Needed: 2,000 seals a year that keep oil at 1,100 bar, rising to 1,400 bar at 50 °C, ahead of a small piston in a hydraulic chuck. The seal snaps onto a stud on the piston's flat 7.97 mm face, with a 3.4 mm neck for 0.9 mm, then a flare to a 4.4 mm head that ends 2.6 mm from the face. It slides 3.5 mm, or 4.6 mm when released hot, in a honed 8 mm cylinder, with a gap of up to 0.024 mm a side round the piston, and is fitted through a cone of 30° a side that narrows from 9 mm. At full stroke the honed wall ends 4.5 mm ahead of the piston's face, and an 8.4 mm sump goes on for another 4 mm.

At 1,400 bar a soft rubber would creep into the gap behind it, so the seal is polyurethane of 95 Shore A with a flat back against the piston.

Its body is 7.8 mm across, so without pressure only a round bead of 8.6 mm touches the wall. The cylinder squeezes it by 0.3 mm a side, a seventh of the 2.1 mm of rubber between bead and stud head, and oil pressure adds to that. The bead sits 2.25 mm ahead of the piston's face, so at full stroke it is still 2.25 mm from the end of the honed wall.

The seal is compression moulded and parted at the back face, where flash can't reach the bead. The pocket is an undercut. Its 3.4 mm mouth stretches by 29% to strip off the 4.4 mm core, and again to snap onto the stud.

The part in OpenSCAD (millimetres):

```openscad
// Piston seal. Drawn free: the cylinder squeezes its bead by a seventh of the wall.

$fn = 96;

CORNER = 0.5;
STUD_D = 4.4;
STUD_L = 2.6;
STUD_HEAD_L = 0.8;
STUD_NECK_D = 3.4;
STUD_NECK_L = 0.9;
SEAL_D = 7.8;  // polyurethane of 95 Shore A
SEAL_L = 4.5;
BEAD_D = 8.6;
BEAD_R = 1;

// The points of a quarter arc about centre, from angle a to angle b.
function arc(centre, r, a, b, steps = $fn / 4) =
    [for (i = [0 : steps]) let (t = a + (b - a) * i / steps) centre + r * [cos(t), sin(t)]];

// The dovetail stud that carries the seal, from its tip to the piston's face at z = 0.
function stud_profile() = concat(
    arc([STUD_D / 2 - CORNER, CORNER - STUD_L], CORNER, -90, 0),
    [[STUD_D / 2, STUD_HEAD_L - STUD_L], [STUD_NECK_D / 2, -STUD_NECK_L]],
    arc([STUD_NECK_D / 2 + CORNER, -CORNER], CORNER, 180, 90)
);

module seal() {
    rotate_extrude() {
        polygon(concat(
            [[0, -STUD_L]],
            stud_profile(),
            [[SEAL_D / 2, 0]],
            arc([SEAL_D / 2 - CORNER, CORNER - SEAL_L], CORNER, 0, -90),
            [[0, -SEAL_L]]
        ));
        translate([BEAD_D / 2 - BEAD_R, -SEAL_L / 2])
            circle(BEAD_R);
    }
}

seal();
```
